Two fans in a switch's cooling tray need a mount that also keeps blown air from running back to the intake. Set y = 0 at the fans' inlet faces, x = 0 in the middle and z = 0 at the tray's underside.

Each fan is 40 square with a 38 bore, centred at x ±26, z 21, with through holes for M3 on a square of 32. Together they weigh about 0.1 kg and build up to 450 Pa.

The carrier is a channel 96.2 wide inside. Its floor's top is at z 0.9, and the bend into each wall ends at z 1.9. Each wall has fixing holes at y -5.5, z 10 and 31. The intake duct's cover, its top at z 41.5, ends at y -10.2, and the mount must carry that roof on to the fans. Between the fans the cover has a notch 9.4 wide at x 1; continue it. We make 40,000 trays a year.

One pressing serves as mount, baffle and roof. A wall across the carrier carries the fans, a flange at the top runs 10 forward to within 0.2 of the cover, and a wing at each side is riveted to the carrier. The pressure is small: 450 Pa on about 90 x 40 is 1.6 N, so 0.9 sheet is ample.

The openings take the fans' full 38 bore, except at the top. There the circle would end 0.15 from the flange's bend, so a flat at z 39.15 cuts it off. Soft DC01 bends to an inside radius of 0.45, which keeps that flat only 0.85 deep. It is made in a progressive die and zinc-plated afterwards.

The wings start at z 2, just above the carrier's own bend, and stand 0.1 off its walls. The wall itself reaches down to the floor to close the baffle. Eight 3.2 holes take the fan screws. The notch goes down to z 35.5 and leaks a little.

The model, in CadQuery:

```python
"""Fan bracket. The fans' seat is y = 0."""

import cadquery as cq

T = 0.9
R, R_TIGHT = 1.0, 0.45  # inside bend radii: galvanised sheet, soft DC01
BEND, TIGHT = R + T, R_TIGHT + T
CORNER, NOTCH_R = 0.5, 1  # punched corners, small and large
WIDTH, HEIGHT = 98, 41.5  # the floor runs unbroken under the fans, and the steel stands 0.5 over them
INSIDE = WIDTH / 2 - T
PLAY = 0.1  # between sheets that nest; the rivets close it
NESTED = INSIDE - PLAY
M3_CLEAR = 3.2
RIVET_HOLE = 2.8
FAN = 40
FAN_PITCH = 32
FAN_X, FAN_Y, FAN_Z = 26, 49, T + PLAY + FAN / 2
FAN_BORE = 38
FAN_CENTRES = [(side * FAN_X, FAN_Z) for side in (-1, 1)]
FAN_SCREWS = [(x + i * FAN_PITCH / 2, z + j * FAN_PITCH / 2) for x, z in FAN_CENTRES for i in (-1, 1) for j in (-1, 1)]
BRACKET_RIVETS = [(43.5, 10), (43.5, 31)]
LIP = 2.4
COVER_Y = (LIP + 0.2, 38.8)
NOTCH_X, NOTCH_WIDTH, NOTCH_Z = 1, 9.4, HEIGHT - 6  # the notch between the fans, in cover and bracket
STRIP_HALF, STRIP_DEPTH = 45, FAN_Y - COVER_Y[1] - 0.2
WING_Z = (BEND + PLAY, HEIGHT - 2.5)
OPENING_TOP = HEIGHT - TIGHT - T - PLAY  # the openings have the fans' bore, with a flat that keeps a thickness from the bend

# the back, with the strip folded over at its top
strip = (
    cq.Workplane("YZ")
    .moveTo(0, T)
    .lineTo(0, HEIGHT - TIGHT)
    .tangentArcPoint((-TIGHT, TIGHT))
    .lineTo(-STRIP_DEPTH, HEIGHT)
    .lineTo(-STRIP_DEPTH, HEIGHT - T)
    .lineTo(-TIGHT, HEIGHT - T)
    .tangentArcPoint((R_TIGHT, -R_TIGHT))
    .lineTo(-T, T)
    .close()
    .extrude(STRIP_HALF, both=True)
)

# a U with two wings, their tips rounded
channel = (
    cq.Workplane("XY", origin=(0, 0, WING_Z[0]))
    .moveTo(NESTED, -STRIP_DEPTH)
    .lineTo(NESTED, -TIGHT)
    .tangentArcPoint((-TIGHT, TIGHT))
    .lineTo(-NESTED + TIGHT, 0)
    .tangentArcPoint((-TIGHT, -TIGHT))
    .lineTo(-NESTED, -STRIP_DEPTH)
    .lineTo(-NESTED + T, -STRIP_DEPTH)
    .lineTo(-NESTED + T, -TIGHT)
    .tangentArcPoint((R_TIGHT, R_TIGHT))
    .lineTo(NESTED - TIGHT, -T)
    .tangentArcPoint((R_TIGHT, -R_TIGHT))
    .lineTo(NESTED - T, -STRIP_DEPTH)
    .close()
    .extrude(WING_Z[1] - WING_Z[0])
    .edges("|X and <Y")
    .fillet(CORNER)
)

openings = (
    cq.Workplane("XZ")
    .pushPoints(FAN_CENTRES)
    .circle(FAN_BORE / 2)
    .extrude(STRIP_DEPTH)
    .intersect(cq.Workplane("XZ").rect(WIDTH, 2 * OPENING_TOP).extrude(STRIP_DEPTH))
)
notch = (
    cq.Workplane("XZ")
    .center(NOTCH_X, HEIGHT)
    .rect(NOTCH_WIDTH, 2 * (HEIGHT - NOTCH_Z))
    .extrude(STRIP_DEPTH)
    .edges("|Y")
    .fillet(NOTCH_R)
)
screw_holes = cq.Workplane("XZ").pushPoints(FAN_SCREWS).circle(M3_CLEAR / 2).extrude(T)
rivet_holes = (
    cq.Workplane("YZ")
    .pushPoints([(y - FAN_Y, z) for y, z in BRACKET_RIVETS])
    .circle(RIVET_HOLE / 2)
    .extrude(NESTED, both=True)
)

bracket = strip.union(channel).cut(openings).cut(notch).cut(screw_holes).cut(rivet_holes)

result = bracket
```
